The front 300 mm of a feed wagon is a cabinet for its controls. We need its right side wall, 200 a year; the left one will mirror it.

Datum: the lower edge of the wagon's side walls, at the middle of the front. Sizes are right, back and up.
- Shape: it continues the hopper's wall, which begins at 300 back. That wall's outer face is at 280 right from 885 down to 495 up, then leans in 11° to 184 right at the bottom.
- Hopper end wall: six rivets at 287 back, between 160 and 850 up.
- Roof: rivets at 50 and 200 back, 871 up.
- Front, a removable sheet: screws from ahead at 261 right, 528, 675 and 830 up; from the side at 14 back, 260 and 450 up.
- Lower cover: slopes back 30° from the front at 220 up; two side screws.
- Cables to a side box: 40 mm hole at 235 back, 60 up.
- Control box below: its side is at 139 right. The plate behind it that carries it, 195 to 198 back, reaches 142 right and rises to 134 up.

It carries only itself and the covers.

To line up with the hopper, this side repeats its section: upright above 495 mm, then 11° inward. I fold it from one 1.52 mm stainless sheet, so there is no seam at the bend where damp could get in.

The front edge has a 30 mm flange above the bend, from 518 mm up to the top, for the three screws from ahead. Below, where the wall leans, the front sheet brings its own flanges and is screwed from the side, which avoids a flange running round the bend.

Under the front, the edge is cut back at 30° to follow the lower cover. At the bottom a flange reaches 41 mm inward and narrows the gap to the control box to a slit of 3.5 mm. It can't reach farther, because it must pass the plate behind the box, and it stops 0.5 mm short of that. The rear edge also stops 0.5 mm before the hopper's wall, so that folding tolerances don't make the two sheets collide. Joints that stay closed are riveted.

CAD program (FreeCAD, mm):

```python
"""Right cabinet side."""

import math
import FreeCAD as App
import Part
from FreeCAD import Vector

SHEET = 1.52
BEND_RADIUS = 2
RIVET_HOLE, PILOT, TAPPING_HOLE = 4.2, 3.3, 4.8
WIDTH = 560
RIM = 885
KNEE = 495
CREASE = 220
LEAN, UNDERCUT = 11, 30  # the side walls below the knee, and the cover below the crease
SEAM = 300  # between cabinet and hopper
KEEL_HALF = 142
WALL_RIVET_Z = (160, 300, 440, 550, 700, 850)
GROMMET_D, GROMMET_Z = 40, 60
FACE_Y = 130
BOX_Y = 505
BOX_WAY = 270  # cable ways, to either side of the box's middle
BACK = Vector(0, 1, 0)
FRONT = Vector(0, -1, 0)
UP = Vector(0, 0, 1)


def sin(degrees):
    return math.sin(math.radians(degrees))


def cos(degrees):
    return math.cos(math.radians(degrees))


def tan(degrees):
    return math.tan(math.radians(degrees))


def half(z):
    """Half the body's outside width at height z."""
    return WIDTH / 2 - max(KNEE - z, 0) * tan(LEAN)


def on_wall(y, z):
    lean = LEAN if z < KNEE else 0
    return Vector(half(z), y, z), Vector(cos(lean), 0, -sin(lean))


def pierce(shape, places, d, reach=7):
    return shape.cut([Part.makeCylinder(d / 2, 2 * reach, p - axis * reach, axis) for p, axis in places])


def bent(points, t):
    """Section of folded sheet: the line through points is one face, and the metal lies t to its left."""
    points = [Vector(x, y, 0) for x, y in points]
    ways = [(b - a).normalize() for a, b in zip(points, points[1:])]
    lefts = [Vector(-w.y, w.x, 0) for w in ways]
    r = BEND_RADIUS + t  # every fold turns left
    faces, ends = [], []
    for shift in (0, t):
        edges = []
        here = start = points[0] + lefts[0] * shift
        for k, corner in enumerate(points[1:-1]):
            turn = ways[k].getAngle(ways[k + 1])
            centre = corner - ways[k] * (r * math.tan(turn / 2)) + lefts[k] * r
            middle = (lefts[k] + lefts[k + 1]).normalize()
            arc = [centre - left * (r - shift) for left in (lefts[k], middle, lefts[k + 1])]
            edges += [Part.LineSegment(here, arc[0]).toShape(), Part.Arc(*arc).toShape()]
            here = arc[2]
        end = points[-1] + lefts[-1] * shift
        edges.append(Part.LineSegment(here, end).toShape())
        faces.append(edges)
        ends.append((start, end))
    outer, inner = faces
    first, last = [Part.LineSegment(a, b).toShape() for a, b in zip(*ends)]
    return Part.Face(Part.Wire(outer + [last] + inner[::-1] + [first]))


def make_right_cabinet_side():
    rear, sill_start = SEAM - 0.5, FACE_Y + 5

    # sill flange, leaning wall and upright
    section = bent([(KEEL_HALF + 0.5, 0), (half(0), 0), (WIDTH / 2, KNEE), (WIDTH / 2, RIM)], SHEET)
    section.rotate(Vector(0, 0, 0), Vector(1, 0, 0), 90)
    section.translate(BACK * SHEET)
    side = section.extrude(BACK * (rear - SHEET))

    # lower front outline, cut square to the leaning wall
    inward = Vector(-cos(LEAN), 0, sin(LEAN))
    lower_edge = [(0, CREASE), ((CREASE - 6) * tan(UNDERCUT), 6), (sill_start, 6), (sill_start, -20), (0, -20)]
    points = [Vector(WIDTH / 2 - (KNEE - z) * tan(LEAN), y, z) - inward for y, z in lower_edge]
    side = side.cut(Part.Face(Part.makePolygon(points + points[:1])).extrude(inward * 50))

    # front flange, with a relief below it
    foot = KNEE + 20 + 3
    bend_end = SHEET + BEND_RADIUS + SHEET
    x = WIDTH / 2 - SHEET - 0.5
    side = side.cut([
        Part.makeBox(SHEET + 1, bend_end + 1, RIM - foot + 1, Vector(x, -1, foot)),
        Part.makeBox(SHEET + 1, bend_end + 0.6 * SHEET + 1, 4.5, Vector(x, -1, foot - 4.5)),
    ])
    section = bent([(WIDTH / 2 - 30, SHEET), (WIDTH / 2, SHEET), (WIDTH / 2, bend_end + 0.5)], SHEET)
    section.translate(UP * foot)
    side = side.fuse(section.extrude(UP * (RIM - foot))).removeSplitter()

    cabinet_rivets = [on_wall(SEAM - 13, z) for z in WALL_RIVET_Z]
    roof_rivets = [on_wall(y, RIM - 14) for y in (50, 200)]
    front_side_screws = [on_wall(14, z) for z in (260, 450)]
    cover_screws = [on_wall((CREASE - z) * tan(UNDERCUT) + 16, z) for z in (50, 180)]
    front_edge_screws = [(Vector(261, 0, z), FRONT) for z in (830, 675, 528)]
    side = pierce(side, cabinet_rivets + roof_rivets, RIVET_HOLE)
    side = pierce(side, front_side_screws + cover_screws, TAPPING_HOLE)
    side = pierce(side, front_edge_screws, PILOT)
    return pierce(side, [on_wall(BOX_Y - BOX_WAY, GROMMET_Z)], GROMMET_D)


result = make_right_cabinet_side()
Part.show(result)
```
